A suction pool cleaner needs a connector that lets its hose turn endlessly while 5.6 m³/h of water, with stones up to 8 mm, passes through. Heights are from the top face of the cleaner's outlet neck: the neck's bore is 43.0 mm there and narrows to 42.7 mm at 16 mm below; a fixed ring above has its underside at +3 mm, a 44.6 mm hole, and a 57 mm recess beneath it. The push-on cuff of 38 mm pool hose comes down to +12 mm and needs at least 25 mm of grip; hose drag is about 4 N, everything runs in chlorinated water without grease, and 30,000 are needed a year.

The part must be a bearing, a thrust flange and a hose spigot in one. I mould it in acetal, which runs wet against the neck without grease.

- **Pilot:** 16 mm long and 42.7 mm across at the top, with the same taper as the neck. This leaves 0.3 mm of play on diameter over the full length.
- **Flange:** 51 mm across and 2.5 mm thick. It overlaps the ring's 44.6 mm hole by 3.2 mm all round and can lift only 0.5 mm.
- **Spigot:** it ends at +41 mm, so it reaches 29 mm into the hose and fills the 27 mm cuff. It tapers from 38.5 mm at its foot to 37.7 mm near the top, so the cuff tightens as it goes on. A bead 0.25 mm high at +33 mm resists pull-off.
- **Bore:** 32 mm, for 1.9 m/s at full flow and ample room for an 8 mm stone. The wider pilot leads into it through a cone, so there is no square ledge at that step. The pilot's foot faces the stream too: a flat end there would be a ledge 1.7 mm wide, which can catch leaves. The inner edge of the foot therefore has a chamfer 1.2 mm wide and 3 mm high, which leaves a rim of 0.5 mm.

The part in CadQuery (millimetres):

```python
"""Swivel. Its spigot takes the cuff of 38 mm (1.5 inch) pool hose. Its pilot runs in the cleaner's outlet neck, whose top face is at z = 88, and lifts out once the ring above is off."""

import math
import cadquery as cq

WALL = 2.5
DRAFT = math.tan(math.radians(0.6))
LEAD_IN = 0.5                   # chamfer round the outside of the pilot's foot
CHAMFER_W, CHAMFER_H = 1.2, 3   # chamfer round the inside of the foot, where a flat end would catch leaves
HOSE_D = 38
BEAD_Z, BEAD_H = 121, 0.25                                              # a ring on the spigot, over which the cuff stretches
NECK_R, NECK_TOP, FLANGE_R, PILOT_L, SPIGOT_TOP, SWIVEL_BORE = 24, 88, 25.5, 16, 129, 32

bore, r, pilot, foot = SWIVEL_BORE / 2, HOSE_D / 2, NECK_R - WALL - 0.15, NECK_TOP - PILOT_L
swivel = (
    cq.Workplane("XZ")
    .polyline([
        (bore, NECK_TOP), (pilot - WALL, NECK_TOP - 3),
        (pilot - WALL + 0.15, foot + CHAMFER_H), (pilot - WALL + 0.15 + CHAMFER_W, foot),
        (pilot - DRAFT * PILOT_L - LEAD_IN, foot), (pilot - DRAFT * PILOT_L, foot + LEAD_IN),
        (pilot, NECK_TOP), (FLANGE_R, NECK_TOP), (FLANGE_R - 0.1, NECK_TOP + WALL),
        (r + 0.25, NECK_TOP + WALL), (r - 0.07, BEAD_Z - 0.6), (r - 0.07 + BEAD_H, BEAD_Z),
        (r - 0.1, BEAD_Z + 2), (r - 0.15, SPIGOT_TOP - 1.5), (r - 0.8, SPIGOT_TOP), (bore + 0.5, SPIGOT_TOP),
    ])
    .close()
    .revolve(360, (0, 0, 0), (0, 1, 0))
)

result = swivel
```
